- A robot's depth and colour camera looks out from under the chin. This window closes the opening before it, keeps dust off the lenses and should make them hard to see from outside.
- Opening: 62.1 × 14.1 mm with fully round ends, through a glossy black shell 2 mm thick.
- The shell is curved there: radius 38 mm on the outside, about a line parallel to the opening's long side. The window should lie flush.
- Three lenses, 9 mm across and 24 mm apart, sit behind it in a row. The camera's front is 4 mm from the shell's inner surface at mid-height.
- Indoors, 5 to 35 °C. No load but a cleaning cloth.
- 20 a year.

A flat strip cut from sheet would be the cheapest window. But over 14 mm of height the shell curves away by 38 - √(38² - 7²) = 0.65 mm, so a flat strip would stand out at its long edges or sink in the middle. The window therefore follows the shell, with a 38 mm radius outside and 36 mm inside. Its even 2 mm wall is flush on both faces and keeps the 4 mm to the camera.

For 20 a year there is no mould to press a curved pane, so it is printed in smoked resin. The printed layers would blur the picture, and the piece is polished afterwards. The tint hides the lenses in the black face and costs some light; how much the depth camera loses is to be tested.

At 62 × 14 mm it has 0.05 mm of play all round. A print can stray by more than that, so its edge is sanded to suit the opening before it is glued in.

The model, in FreeCAD:

```python
"""Visor, drawn where it sits in the head: z = 0 at the chin's lowest point, -y forward. It faces forward and 40 degrees down."""

import FreeCAD as App
import Part
from FreeCAD import Vector

HEAD_WALL = 2
CHIN = (-83, 38, 38)
CAMERA_TILT, WINDOW = 40, (62, 14)  # how many degrees down the camera looks; the window's length and height
X, Y, Z = Vector(1, 0, 0), Vector(0, 1, 0), Vector(0, 0, 1)


def slot(y, long, wide):
    r = wide / 2
    x = long / 2 - r
    return Part.Face(Part.Wire([
        Part.LineSegment(Vector(-x, y, -r), Vector(x, y, -r)).toShape(),
        Part.Arc(Vector(x, y, -r), Vector(x + r, y, 0), Vector(x, y, r)).toShape(),
        Part.LineSegment(Vector(x, y, r), Vector(-x, y, r)).toShape(),
        Part.Arc(Vector(-x, y, r), Vector(-x - r, y, 0), Vector(-x, y, -r)).toShape(),
    ]))


CAMERA_PLACE = App.Placement(Vector(0, *CHIN[:2]), App.Rotation(X, CAMERA_TILT)) * App.Placement(Vector(0, -7, 0), App.Rotation())  # the middle of its back; it looks along -y


def make_visor():
    """The camera looks through it; it lies flush under the chin."""  # smoked
    start = Vector(-WINDOW[0], *CHIN[:2])
    outer = Part.makeCylinder(CHIN[2], 2 * WINDOW[0], start, X)
    inner = Part.makeCylinder(CHIN[2] - HEAD_WALL, 2 * WINDOW[0], start, X)
    window = slot(-40, *WINDOW).extrude(Y * 30)
    return outer.cut(inner).common(window.transformed(CAMERA_PLACE.toMatrix()))


result = make_visor()
Part.show(result)
```
